When a prosthetic foot lands, this part takes the blow. It is bolted under the foot's main leaf and reaches back to the heel. Datum: a point on the floor, x to the toe, z up.

1. Its top meets the main leaf on a flat with its middle at x 89, z 8, falling 8 degrees toward the toe and 26 mm long. Behind that the main leaf's underside curves upward, by 1.1 mm over the next 35 mm.
2. Two nuts enter from below, square to that flat and halfway along it, 33.5 mm apart across the foot: barrel 10.85 mm, flange 18 mm wide and 2.5 mm thick. Nothing may stand out of the sole.
3. The heel meets the floor near x -51 and takes 2,065 N upward there.
4. It gives at least 8 mm under 800 N and follows side slopes of 8 degrees.
5. Room: back to x -67, 56 mm wide at the heel.
6. Worn outdoors, -10 to 60 °C. Yearly need: 1,500.

A leaf of carbon and epoxy keeps its stiffness from -10 to 60 °C, which rubber would not. It is laid up from prepreg and cured in a matched mould, then drilled, trimmed, split and recessed for the nuts. Plies at 45 degrees on the outside soften it.

The leaf is 6.5 mm thick through the arch and thins to 3.5 mm at the tail. At the rear of the joint, 2,065 N × 129 mm acts on 67 × 6.5 mm, or 565 MPa against about 880.

Its upper face leaves the main leaf in a slowly opening gap. Load closes the gap from the front, so the heel stiffens as it sinks.

A 3 mm slot lets the two sides move apart. It stops 28 mm behind the bolts in a 5 mm round hole, which keeps it from cracking on. The recesses leave 4 mm of laminate above the nut flanges. The square front end has its lower edge rounded to 1 mm, because the foot rolls over it.

CAD program (CadQuery, mm):

```python
"""Heel spring."""

from math import cos, radians, sin, sqrt, tan
import cadquery as cq

LAP_X = 90  # between the bolts
LAP_SLOPE = 8
LAP_HALF = 13
HEEL_BOLT_PITCH = 33.5
KEEL_T = 6
TOE_X = 176
TOE_OUTLINE = ((24, 45), (48, 25), (77, 14), (335, 13))  # in plan, from the tip back to the midfoot
WAIST_R = 30
EDGE_R = 0.6
SLOT_WIDTH = 3
HEEL_ARCH = ((800, -2.5), (115, 12.5), (156, 7))  # upper face, from the lap back over the crest
HEEL_TAIL = ((156, 12), (48, -39))
HEEL_T, TAIL_T = 6.5, 3.5
STEP_R = 1  # the lower edge of the square front end, on which the foot rolls over
TAIL_X = -65
TAIL_OUTLINE = ((28, -30), (22, -35), (34, -25))  # in plan, from the tip forward
TAIL_MOUTH_R = 3
HEEL_SLOT_END, SLOT_END_D = 28, 5  # behind the bolts; a round end keeps the slot from cracking on
NUT_FLANGE_D = 18
NUT_FLANGE_T = 2.5
NUT_HOLE_D = 11
NUT_RECESS_D = NUT_FLANGE_D + 0.3  # as deep as the flange, which lies flush with the sole
FAR = 100


def turned(v, angle):
    """A vector in the drawing plane, turned anticlockwise."""
    c, s = cos(radians(angle)), sin(radians(angle))
    return cq.Vector(v.x * c - v.y * s, v.x * s + v.y * c, 0)


def trace(start, heading, arcs):
    """A chain of tangent arcs from start."""
    edges = []
    for radius, turn in arcs:
        chord = 2 * radius * sin(radians(abs(turn)) / 2)
        end = start + turned(heading, turn / 2) * chord
        edges.append(cq.Edge.makeTangentArc(start, heading, end))
        start, heading = end, turned(heading, turn)
    return cq.Wire.assembleEdges(edges)


def underside(face, start_t, end_t, steps=12):
    """The lower face under an upper one. Plies drop off smoothly, so the thickness runs from start_t to end_t."""
    shares = [k / steps for k in range(steps + 1)]
    upper = [face.startPoint(), *(face.positionAt(u) for u in shares[1:-1]), face.endPoint()]
    points = [
        p + turned(face.tangentAt(u), 90) * (start_t + (end_t - start_t) * u * u * (3 - 2 * u))
        for p, u in zip(upper, shares)
    ]
    return cq.Edge.makeSpline(points, tangents=[face.tangentAt(0), face.tangentAt(1)])


LAP_Z = (KEEL_T + HEEL_T - STEP_R) * cos(radians(LAP_SLOPE)) + (LAP_HALF - STEP_R) * sin(radians(LAP_SLOPE)) + STEP_R
ALONG_LAP = turned(cq.Vector(1, 0, 0), -LAP_SLOPE)
ACROSS_LAP = turned(ALONG_LAP, 90)
LAP_REAR, LAP_FRONT = (cq.Vector(LAP_X, LAP_Z, 0) + ALONG_LAP * (way * LAP_HALF) for way in (-1, 1))
arch_face = trace(LAP_REAR - ACROSS_LAP * KEEL_T, ALONG_LAP * -1, HEEL_ARCH)
tail_face = trace(arch_face.endPoint(), arch_face.tangentAt(1), HEEL_TAIL)
LAP = cq.Plane(
    origin=(LAP_X, 0, LAP_Z),
    xDir=(ALONG_LAP.x, 0, ALONG_LAP.y),
    normal=(ACROSS_LAP.x, 0, ACROSS_LAP.y),
)
LAP_SIDE = cq.Plane(origin=(LAP_X, 0, LAP_Z), xDir=(ALONG_LAP.x, 0, ALONG_LAP.y), normal=(0, -1, 0))
HEEL_BOLTS = [(0, side * HEEL_BOLT_PITCH / 2) for side in (-1, 1)]


def heel_profile():
    arch_under, tail_under = underside(arch_face, HEEL_T, HEEL_T), underside(tail_face, HEEL_T, TAIL_T)
    front = cq.Wire.makePolygon(
        [
            arch_face.startPoint(),
            LAP_FRONT - ACROSS_LAP * KEEL_T,
            LAP_FRONT - ACROSS_LAP * (KEEL_T + HEEL_T),
            arch_under.startPoint(),
        ]
    )
    tip = cq.Edge.makeLine(tail_face.endPoint(), tail_under.endPoint())
    outline = cq.Wire.assembleEdges(
        [*arch_face.Edges(), *tail_face.Edges(), tip, tail_under, arch_under, *front.Edges()]
    )
    face = cq.Face.makeFromWires(outline).clean()
    return cq.Workplane("XZ").add(face.rotate(cq.Vector(0, 0, 0), cq.Vector(1, 0, 0), 90))


def half_plan(rear):
    """One side of a leaf in plan: the rear line, a waist, the straight midfoot and the toe that both leaves follow."""
    toe = trace(cq.Vector(TOE_X, 0, 0), cq.Vector(0, 1, 0), TOE_OUTLINE)
    rear_end, toe_end = rear.endPoint(), toe.endPoint()
    ahead, back = rear.tangentAt(1), toe.tangentAt(1)
    waist = toe_end + back * ((rear_end.y - toe_end.y) / back.y)
    setback = WAIST_R * tan(ahead.getAngle(back * -1) / 2)
    waist_rear, waist_front = waist - ahead * setback, waist - back * setback
    return [
        *rear.Edges(),
        cq.Edge.makeLine(rear_end, waist_rear),
        cq.Edge.makeTangentArc(waist_rear, ahead, waist_front),
        cq.Edge.makeLine(waist_front, toe_end),
        *toe.Edges(),
    ]


def plan(side):
    outline = cq.Wire.assembleEdges([*side, *(e.mirror("XZ") for e in side)])
    return cq.Workplane("XY").add(outline).toPending()


def slot_mouth():
    """The radii between the slot and the round tip of the tail."""
    tip_r = TAIL_OUTLINE[0][0]
    y = SLOT_WIDTH / 2 + TAIL_MOUTH_R
    x = TAIL_X + tip_r - sqrt((tip_r - TAIL_MOUTH_R) ** 2 - y**2)
    rounds = cq.Workplane("XY").pushPoints([(x, y), (x, -y)]).circle(TAIL_MOUTH_R).extrude(2 * FAR)
    return (
        cq.Workplane("XY")
        .center(x - TAIL_MOUTH_R, 0)
        .box(2 * TAIL_MOUTH_R, 2 * y, 2 * FAR)
        .cut(rounds.translate((0, 0, -FAR)))
    )


def step_corner():
    """What the radius takes off the heel spring's front end, in side view."""
    return (
        cq.Workplane(LAP_SIDE)
        .workplane(offset=-FAR)
        .center(LAP_HALF - STEP_R, STEP_R - KEEL_T - HEEL_T)
        .moveTo(STEP_R, 0)
        .lineTo(2 * STEP_R, 0)
        .lineTo(2 * STEP_R, -2 * STEP_R)
        .lineTo(0, -2 * STEP_R)
        .lineTo(0, -STEP_R)
        .threePointArc((STEP_R * sqrt(0.5), -STEP_R * sqrt(0.5)), (STEP_R, 0))
        .close()
        .extrude(2 * FAR)
    )


def make_heel_spring():
    profile = heel_profile()
    leaf = plan(half_plan(trace(cq.Vector(TAIL_X, 0, 0), cq.Vector(0, 1, 0), TAIL_OUTLINE)))
    heel = profile.extrude(FAR).union(profile.extrude(-FAR))
    heel = heel.intersect(leaf.extrude(2 * FAR).translate((0, 0, -FAR)))

    # The edges where the leaf's upper and lower faces meet its trimmed sides
    heel = (
        heel.edges("not(|Y or |Z)")
        .filter(lambda e: abs(e.Center().y) > 1 and e.Center().x < LAP_X + 10)
        .fillet(EDGE_R)
    )
    heel = heel.cut(step_corner())

    slot = (
        cq.Workplane(LAP)
        .workplane(offset=-KEEL_T)
        .center(-HEEL_SLOT_END - FAR, 0)
        .box(2 * FAR, SLOT_WIDTH, FAR)
    )
    slot_end = (
        cq.Workplane(LAP)
        .workplane(offset=-KEEL_T - FAR / 2)
        .center(-HEEL_SLOT_END, 0)
        .circle(SLOT_END_D / 2)
        .extrude(FAR)
    )
    heel = heel.cut(slot).cut(slot_end).cut(slot_mouth())

    nut_holes = cq.Workplane(LAP).pushPoints(HEEL_BOLTS).circle(NUT_HOLE_D / 2).extrude(-FAR)
    nut_recesses = (
        cq.Workplane(LAP)
        .workplane(offset=NUT_FLANGE_T - KEEL_T - HEEL_T)
        .pushPoints(HEEL_BOLTS)
        .circle(NUT_RECESS_D / 2)
        .extrude(-HEEL_T)
    )
    return heel.cut(nut_holes).cut(nut_recesses)


result = make_heel_spring()
```
